Job: hold a turntable's belt pulley, and the bearing rings stacked behind it, on the end of their shaft.

The pulley has a recess in its outer face, 26.4 mm across and 2.3 mm deep, round a 20 mm bore. Taking the recess's floor as datum:
- the 20 mm shaft ends 0.3 mm below the floor and has a central M3 thread, 7 mm deep;
- a fixed sheet cover lies 3.3 mm above the floor, and nothing may touch it as the shaft turns.

The stack must stay clamped against at least 110 N of bearing preload and weight. It turns at up to 20 rpm, indoors, shut in with a belt that must not be cut by sharp edges. 1,500 are needed each year.

Only 3.3 mm lies between the pulley's recess and the cover, so a screw head standing on top of the cap is out of the question. I make the cap a disc 2.5 mm thick with a countersunk M3 screw that ends flush. It stands 0.2 mm out of the recess and leaves 0.8 mm to the cover.

At 26 mm across it drops into the recess with 0.2 mm to spare all round, and bears on the ring of pulley outside the 20 mm bore. The shaft stops 0.3 mm short, so all the screw's force goes into the stack. Below the countersink 0.8 mm of straight hole remains, which is enough under a cone that bears on its flank.

It is turned, drilled and countersunk from 6061 bar in one chucking, then faced to thickness. The rims are broken by 0.3 mm and the cap is tumbled, for the belt's sake.

The model, in OpenSCAD:

```openscad
// End cap. Its outer, countersunk face lies on z = 0; the recess's floor, the brief's datum, is at z = -2.5.

$fn = 96;

CLEARANCE = [[2, 2.4], [2.5, 2.9], [3, 3.4], [4, 4.5], [5, 5.5]];
SUNK_HEAD = 2.24;  // ISO 10642: head over thread diameter
CAP_D = 26;
CAP_T = 2.5;
EDGE = 0.3;
eps = 0.01;

// A clearance hole for a countersunk screw, down from z = 0.
module sunk(d, depth) {
    head = (SUNK_HEAD - 1) * d / 2;
    translate([0, 0, -depth - eps])
        cylinder(d = lookup(d, CLEARANCE), h = depth + 2 * eps);
    translate([0, 0, -head])
        cylinder(r1 = d / 2, r2 = SUNK_HEAD * d / 2 + eps, h = head + eps);
}

// A disc from z0 to z1, with its outer edges broken.
module disc(outside, z0, z1, edge) {
    rotate_extrude()
        polygon([
            [0, z0],
            [outside / 2 - edge, z0],
            [outside / 2, z0 + edge],
            [outside / 2, z1 - edge],
            [outside / 2 - edge, z1],
            [0, z1]
        ]);
}

difference() {
    disc(CAP_D, -CAP_T, 0, EDGE);
    sunk(3, CAP_T);
}
```
